A small aircraft's nose leg turns in this bearing, ±30°, on dusty grass strips and with little care. Yearly need: 100, one for each aircraft.

The bearing hangs on a plywood deck 12 mm thick. Put z = 0 at the deck's underside, on the leg's axis. The deck has an 18.2 mm hole and four 4.5 mm holes on a 36 mm circle, for M4 screws with 7 mm nuts underneath. The leg's journal is 11.9 mm in diameter. It runs from a shoulder 18 mm in diameter at z -27 up to the steering arm's underside at z +24. The shoulder pushes upward when the wheel lands. A servo's opening in the deck begins 31 mm behind the axis.

At the worst landing the leg puts a moment of 39 N m into the bearing.

Moment decides this part, so it uses the journal's whole length. The bore is 12 mm and 50.8 mm long, which leaves 0.2 mm of end play under the steering arm. The peak pressure is 6 × 39,000 / (12 × 50.8²) = 7.6 MPa, low for acetal. Acetal also runs against aluminium with little grease and doesn't rust.

A flange 48 mm in diameter and 10 mm thick lies against the deck's underside, so the landing load presses it on and the screws need only resist tipping. Above it, an 18 mm spigot centres the bush in the deck. Below it, the body is 24 mm across, which clears the nuts by about 2 mm.

All diameters share one axis, so it is turned from bar and reamed, then the four flange holes are drilled. A 0.4 mm chamfer at the bore's foot clears the corner of the leg's shoulder.

CAD program (FreeCAD, mm):

```python
"""Steering bush, built at its height in the aircraft: the deck's underside, the brief's z = 0, is at z = 312 here."""

import math
import FreeCAD as App
import Part
from FreeCAD import Vector

DECK_Z = 312
LEG_ZS = (139, 285, 336)
JOURNAL_D = 12
BUSH_LEAD = 0.4
BUSH_DS, BUSH_FLANGE, BUSH_PCD = (24, 48, 18), 10, 36  # body, flange, spigot
TILLER_T = 5


def corners(length, width, x=0, y=0):
    return [(x + i * length / 2, y + j * width / 2) for i in (-1, 1) for j in (1, -1)]


BUSH_BOLTS = corners(*[BUSH_PCD / math.sqrt(2)] * 2)
LEG_TOP = LEG_ZS[2] + TILLER_T - 0.3
BUSH_ZS = (LEG_ZS[1], DECK_Z - BUSH_FLANGE, DECK_Z, LEG_ZS[2] - 0.2)

rods = [Part.makeCylinder(d / 2, z1 - z0, Vector(0, 0, z0)) for d, z0, z1 in zip(BUSH_DS, BUSH_ZS, BUSH_ZS[1:])]
bush = rods[0].multiFuse(rods[1:]).removeSplitter()

holes = [Part.makeCylinder(JOURNAL_D / 2, LEG_TOP)]
holes += [Part.makeCylinder(2.25, LEG_TOP, Vector(x, y, 0)) for x, y in BUSH_BOLTS]
bush = bush.cut(holes).removeSplitter()

bottom_edges = [e for e in bush.Edges if abs(e.CenterOfMass.z - BUSH_ZS[0]) < 1e-3]
bush = bush.makeChamfer(BUSH_LEAD, [min(bottom_edges, key=lambda e: e.Length)])

result = bush
Part.show(result)
```
